Opposite rods of a quadrupole mass filter must share one voltage, so this part joins the M1.6 screws of two such rods and carries up to 0.5 A at 2.76 MHz and 881 V peak, in a vacuum baked at 200 °C. Taking the end face of the ceramic ring that holds the rods as datum, the two screws lie 7 mm below it, on flats 22.4 mm apart at the bottom of 7 mm wide notches, under 4 mm washers; the other rod pair, at opposite voltage, has its screws at the same depth a quarter turn away. The part has to stay about 1 mm or more from an earthed tube of 30 mm bore and from four 2 mm wires standing at radius 10.5 mm, midway between the rods, and 600 are needed each year.

The link has to get round the rods without nearing the tube or the wires, which leaves a narrow ring of space on the ceramic's end face. A half-ring from 12.7 to 13.9 mm radius fits there: 1.1 mm from the tube and 1.2 mm from the wires when they stand central. Lying on the end face, it also passes well above the other pair's screws.

It is laser-cut from 0.3 mm 304L sheet and bent twice. At each end a 4 mm wide tab turns down into the notch and lies on the flat, so the rod's own screw clamps it. The tab is as wide as the washer, has a 1.8 mm hole 7 mm below the face and ends 2.5 mm beyond the hole's centre.

The thin bow is enough for the current: 0.00072 ohm mm × 42 / (1.2 × 0.3) = 0.08 ohm, or 0.04 V at 0.5 A.

CAD program (build123d, mm):

```python
"""Rod strap. Joins the screws of two opposite rods."""

from types import SimpleNamespace as Sizes
from build123d import *

M1_6 = Sizes(d=1.6, pitch=0.35, clear=1.8, loose=2, head=3, key=1.5)
RING_FLATS = 22.4
RING_H = 14
FOIL_T = 0.3
STRAP_IN, STRAP_OUT, TAB_W, EYE_END = 12.7, 13.9, 4, 2.5
DOWN = (Align.CENTER, Align.CENTER, Align.MAX)


def upright(r, angle, z):
    """A place off the axis, with its x pointing outward."""
    return Rot(Z=angle) * Pos(r, 0, z)


def radial(r, angle, z):
    """A place off the axis, with its z pointing outward."""
    return upright(r, angle, z) * Rot(Y=90)


def holes(places, d, depth=None):
    """Holes in the piece being built, down the z of each place; through if no depth is given."""
    with Locations(*places):
        if depth:
            Cylinder(d / 2, depth, align=DOWN, mode=Mode.SUBTRACT)
        else:
            Hole(d / 2)


STRAP_FOLD = RING_FLATS / 2 + 2 * FOIL_T
STRAP_DROP = RING_H / 2 + EYE_END


def strap_bow():
    """The part of a strap that lies flat on its ring."""
    with BuildSketch() as bow:
        Circle(STRAP_OUT)
        Circle(STRAP_IN, mode=Mode.SUBTRACT)
        Rectangle(STRAP_IN + STRAP_OUT, TAB_W)
        Rectangle(2 * STRAP_FOLD, TAB_W, mode=Mode.SUBTRACT)
        split(bisect_by=Plane.XZ.offset(TAB_W / 2), keep=Keep.BOTTOM)
    return bow.sketch


with BuildPart() as strap:
    with BuildSketch(Plane.XZ):
        with Locations((STRAP_FOLD, -FOIL_T)):
            Circle(2 * FOIL_T)
            Circle(FOIL_T, mode=Mode.SUBTRACT)
            Rectangle(2 * FOIL_T, 2 * FOIL_T, align=(Align.MAX, Align.MIN), mode=Mode.INTERSECT)
        with Locations((RING_FLATS / 2, -FOIL_T)):
            Rectangle(FOIL_T, STRAP_DROP - FOIL_T, align=(Align.MIN, Align.MAX))
    extrude(amount=TAB_W / 2, both=True)
    mirror(about=Plane.YZ)
    extrude(strap_bow(), FOIL_T, dir=(0, 0, 1))
    holes([radial(0, 0, -RING_H / 2)], M1_6.clear)

result = strap.part
```
